Lower half of an electronics box on a 42 mm round barrel, IP54. In mm, x runs along the barrel from the box's rear face, y across; heights are from the barrel's axis.

The barrel has a flat at height 19.5, from x 16.8 to 106.2, with M3 threads at x 39, 62 and 100.5 that only 3.5 of wall holds. Coil leads rise at x 29 and 74.5 in 5.5 bushes. A light barrier hangs through at x 90, where the barrel has a 10 x 7 opening, from a board 16 long and 18 wide that starts at x 78.5 and lies at height 24.4, with M2 screws at y ±6.2.

The main board, 66 x 24.5, starts at x 28 and lies at height 34.5, with M2 screws at x 31 and 73, y ±9.5. The lid, 107 x 32 outside with a 1 mm skirt, has M3 screws at x 20.5, y 11.5 and x 101.5, y -11.5. It seals on 1.5 foam, pressed to 1. A 47 ring nut turns below, up to x 3, and needs finger room. 1,000 a year.

Levels and holes matter more than bulk here, and 1,000 a year doesn't repay a casting tool, so I mill it from 6061-T6 in two set-ups and paint it.

The base is 105 x 30 mm, to fit inside the lid's skirt. From below, a saddle with 45 degree sides sits on the barrel's flat and reaches down beside it. The foot starts at x 17; behind that only a 3.5 mm plate remains, 7.5 mm above the ring nut. Flange sealant between foot and flat keeps water out of the holes that pass through both. It must cover the flat to its edges, for outside the light barrier's M2 holes, which go right through the foot, only 0.6 mm of flat is left.

From above, a well 25.5 mm wide leaves side walls of 2.25 mm. Its floor is 2.9 mm thick over the flat, so an M3 x 6 screw gets 3.1 mm of thread and ends short of the barrel's bore. A pad 2 mm above the floor carries the light barrier's board at its height. Bosses tied to the long walls hold the main board and the lid's screws.

Round each lid screw a 5.5 mm stop stands 1 mm high, so the foam is always pressed by a third, however hard the screw is turned.

The part in build123d (millimetres):

```python
"""Box base. Its top face is z = 0, at height 34.5 above the barrel's axis; x = 0 is the box's rear face.
The foot sits on the barrel's flat, the plate closes the cover.
Names in _X are heights above the axis. Names in _Z, and the screws' first figures, are stations along it: the box's rear face is at 276."""

import math
from build123d import *

BOX_W = 32
BOX_X = 31
BOX_Z = 276
BOX_END_Z = 383
FOOT_Z = 293
PITCH = {2: 0.4, 2.5: 0.45, 3: 0.5}
CLEAR = {2: 2.2, 2.5: 2.9, 3: 3.4}
GASKET_GAP = 1
STOP_D = 5.5
DRILL_POINT = 0.3
DISC_Z = 366
FLAT_X = 19.5
FOOT_SCREW_Z = (315, 338, 376.5)
COIL_HOLE_Z, COIL_HOLE_D = (305, 350.5), 5.5  # the coils' plugs pass through
FORK_HOLE_L = 10
FORK_HOLE_W = 7
FORK_HOLE_CORNER = 2
BASE_W, BASE_X, BASE_TOP_X, BASE_CORNER, SADDLE_W = 30, 18, 34.5, 3.5, 20
FLOOR_X, PAD_X = 22.4, 24.4
WELL_W, WELL_Z, WELL_END_Z, WELL_CORNER = 25.5, 296, 380, 3.2
SKIRT = 1
COVER_SCREWS = [(377.5, -11.5), (296.5, 11.5)]
COLUMN_R = 5
BOARD_SCREWS, BOARD_BOSS_R = [(z, v) for z in (307, 349) for v in (-9.5, 9.5)], 2.75
PICKUP_Z = 354.5
PICKUP_L = 16
PICKUP_SCREW_V = 6.2
BOTTOM = (Align.CENTER, Align.CENTER, Align.MIN)
TOP = (Align.CENTER, Align.CENTER, Align.MAX)


def drilled(d, deep, core=None, core_deep=None):
    """A blind hole down from z = 0: tapped or reamed to d, then the drill's bore and its point."""
    core, core_deep = core or d, core_deep or deep
    steps = [(0, -core_deep - DRILL_POINT * core), (core, -core_deep), *([(core, -deep), (d, -deep)] if core_deep > deep else []), (d, 0), (0, 0)]
    with BuildPart() as hole:
        with BuildSketch(Plane.XZ):
            with BuildLine():
                Polyline(*[(across / 2, z) for across, z in steps], close=True)
            make_face()
        revolve(axis=Axis.Z)
    return hole.part


def tapped(size, deep):
    return drilled(size, deep, size - PITCH[size], deep + 3 * PITCH[size])


def fork_hole(origin=0):
    with BuildSketch() as hole, Locations((DISC_Z - origin, 0)):
        RectangleRounded(FORK_HOLE_L, FORK_HOLE_W, FORK_HOLE_CORNER)
    return hole.sketch


def foot_holes(screw_d, origin=0):
    """What passes through barrel and base: screws, the coils' leads and the light barrier."""
    with BuildSketch() as holes:
        for stations, d in ((FOOT_SCREW_Z, screw_d), (COIL_HOLE_Z, COIL_HOLE_D)):
            with Locations(*[(z - origin, 0) for z in stations]):
                Circle(d / 2)
        add(fork_hole(origin))
    return holes.sketch


def along(z, z_end):
    """The middle of a stretch between two stations, in the box's coordinates."""
    return (z + z_end) / 2 - BOX_Z, 0


COVER_SPOTS = [(z - BOX_Z, v) for z, v in COVER_SCREWS]
BOARD_SPOTS = [(z - BOX_Z, v) for z, v in BOARD_SCREWS]
PICKUP_SPOTS = [(DISC_Z - BOX_Z, way * PICKUP_SCREW_V) for way in (-1, 1)]
BASE_TAPS, BASE_TAP_DEEP = [(COVER_SPOTS, 3, GASKET_GAP), (BOARD_SPOTS, 2, 0)], 6.5  # places, thread, height of the mouth


def room_with_bosses(z, z_end, width, corner, bosses):
    """A pocket that a mill can cut, round bosses (spots, radius) that are tied to its long walls."""
    with BuildSketch() as room:
        with Locations(along(z, z_end)):
            Rectangle(z_end - z, width)
        for spots, r in bosses:
            for u, v in spots:
                with Locations((u, v + math.copysign(width / 2, v))):
                    SlotCenterToCenter(width, 2 * r, rotation=90, mode=Mode.SUBTRACT)
        offset(amount=-corner)
        offset(amount=corner)
    return room.sketch


def base_well():
    return room_with_bosses(WELL_Z, WELL_END_Z, WELL_W, WELL_CORNER, [(COVER_SPOTS, COLUMN_R), (BOARD_SPOTS, BOARD_BOSS_R)])


def base_outline(play=0.0):
    with BuildSketch() as outline, Locations(along(BOX_Z, BOX_END_Z)):
        RectangleRounded(BOX_END_Z - BOX_Z - 2 * (SKIRT - play), BASE_W + 2 * play, BASE_CORNER + play)
    return outline.sketch


PAD_Z, PAD_END_Z = PICKUP_Z + 1.5, PICKUP_Z + PICKUP_L + 2


def base_floor():
    """The well's deeper parts, on both sides of the pad that carries the pickup."""
    with BuildSketch() as floor:
        add(base_well())
        with Locations(along(PAD_Z, PAD_END_Z)):
            Rectangle(PAD_END_Z - PAD_Z, BOX_W, mode=Mode.SUBTRACT)
        for face in floor.faces():
            add(face, mode=Mode.SUBTRACT)
            add(offset(offset(face, -WELL_CORNER + 0.1, mode=Mode.PRIVATE), WELL_CORNER - 0.1, mode=Mode.PRIVATE))
    return floor.sketch


with BuildPart() as base:
    extrude(base_outline(), amount=BASE_X - BASE_TOP_X)
    with Locations(*COVER_SPOTS):
        Cylinder(STOP_D / 2, GASKET_GAP, align=BOTTOM)
    with Locations((0, 0, BOX_X - BASE_TOP_X)):
        Box(FOOT_Z - BOX_Z, BOX_W, BASE_TOP_X, align=(Align.MIN, Align.CENTER, Align.MAX), mode=Mode.SUBTRACT)  # clear of the ring nut
    with BuildSketch(Plane.YZ), Locations((0, BASE_X - BASE_TOP_X)):
        Trapezoid(SADDLE_W + 2 * (FLAT_X - BASE_X), FLAT_X - BASE_X, 45, align=(Align.CENTER, Align.MIN))
    extrude(amount=BOX_END_Z - BOX_Z, mode=Mode.SUBTRACT)
    extrude(base_well(), amount=PAD_X - BASE_TOP_X, mode=Mode.SUBTRACT)
    extrude(base_floor(), amount=FLOOR_X - BASE_TOP_X, mode=Mode.SUBTRACT)
    extrude(foot_holes(CLEAR[3], BOX_Z), amount=BASE_X - BASE_TOP_X, mode=Mode.SUBTRACT)
    with Locations(Plane.XY.offset(PAD_X - BASE_TOP_X)), Locations(*PICKUP_SPOTS):
        Cylinder(2 / 2, PAD_X - FLAT_X, align=TOP, mode=Mode.SUBTRACT)
    for spots, size, top in BASE_TAPS:
        with Locations(Plane.XY.offset(top)), Locations(*spots):
            add(tapped(size, BASE_TAP_DEEP + top), mode=Mode.SUBTRACT)

result = base.part
```
